When a coolant loop's relief valve lifts, at 5 bar, its discharge must go back to an open make-up tank. We need the pipe between them, 200 a year.

Coordinates are from the cabinet's centre on the floor: x right, y rear, z up. The valve's outlet faces down at x = 105, y = -88. It takes 16 mm tube, 16 mm deep, with the tube's end at z = 1,057. The tank's lid has its top at z = 710 and a plain 16.5 mm hole at (265, -460). The pipe should end below the lid but needs no seal there.

A heat exchanger fills the space left of x = 75 up to z = 1,010, from y = -218 forward. Another small pipe crosses below, its top at z = 868. No coolant may stay trapped behind the valve in a low point.

The line must never rise on its way to the tank. It drops from the valve to z = 950, runs level to the front beside the exchanger, crosses to the right and drops through the lid. That is three right-angle bends and no low point.

On the long run the tube clears the exchanger's side by 22 mm, and it passes 74 mm above the crossing pipe. Below the valve there are 75 mm of straight tube, of which 16 go into the outlet. The far end stops 25 mm below the lid's top. Its hole leaves only 0.25 mm all round, and half a degree of error at the last bend already moves the tube 240 × tan 0.5° = 2.1 mm at the lid, so bending errors would strain the valve. Before the pipe is made, the lid's hole must be opened to 26 mm, which leaves 5 mm all round.

I use 316 stainless tube, 16 × 1.5 mm. Even if the end were blocked, 5 bar gives only 0.5 × 13 / 3 = 2.2 MPa. All bends have a 32 mm radius, so one mandrel tool makes them in one setting.

CAD program (CadQuery, mm):

```python
"""Relief pipe."""

import cadquery as cq

BOTTOM = 140
RAIL_H = 100
BED = BOTTOM + RAIL_H
MAIN = (101.6, 2, 119, 110, 28)
GAP = 2
PIPE_D = MAIN[0]
FERRULE_L = MAIN[4]
ELBOW_R = 100
BOSS_H = 26
BOSS_INSET = 35
HIGH_Z = 940
PORT_Y = -218
RISER_Y = PORT_Y + GAP + FERRULE_L + ELBOW_R
DECK_X = 265
DECK_T = 5
RESERVE = (300, 220, 460)
RESERVE_Y = -530
LID_Z = BED + 2 * DECK_T + RESERVE[2]
LINE_D = 16
LINE_WALL = 1.5
LINE_R = 32
RELIEF_OUTLET = (18, 28)
RETURN_AT = (0, 70)
RELIEF_RUN_Z = 950
RELIEF_X = PIPE_D / 2 + BOSS_H + RELIEF_OUTLET[1]
RELIEF_Z = HIGH_Z + ELBOW_R + BOSS_INSET - RELIEF_OUTLET[0]
RETURN_Y = RESERVE_Y + RETURN_AT[1]
RELIEF_PATH = [
    (RELIEF_X, RISER_Y, RELIEF_Z),
    (RELIEF_X, RISER_Y, RELIEF_RUN_Z),
    (RELIEF_X, RETURN_Y, RELIEF_RUN_Z),
    (DECK_X, RETURN_Y, RELIEF_RUN_Z),
    (DECK_X, RETURN_Y, LID_Z - 25),
]

line = cq.Wire.makePolygon([cq.Vector(*p) for p in RELIEF_PATH]).fillet(LINE_R)

result = (
    cq.Workplane(cq.Plane(origin=RELIEF_PATH[0], xDir=(1, 0, 0), normal=(0, 0, -1)))
    .circle(LINE_D / 2)
    .circle(LINE_D / 2 - LINE_WALL)
    .sweep(cq.Workplane(obj=line))
)
```
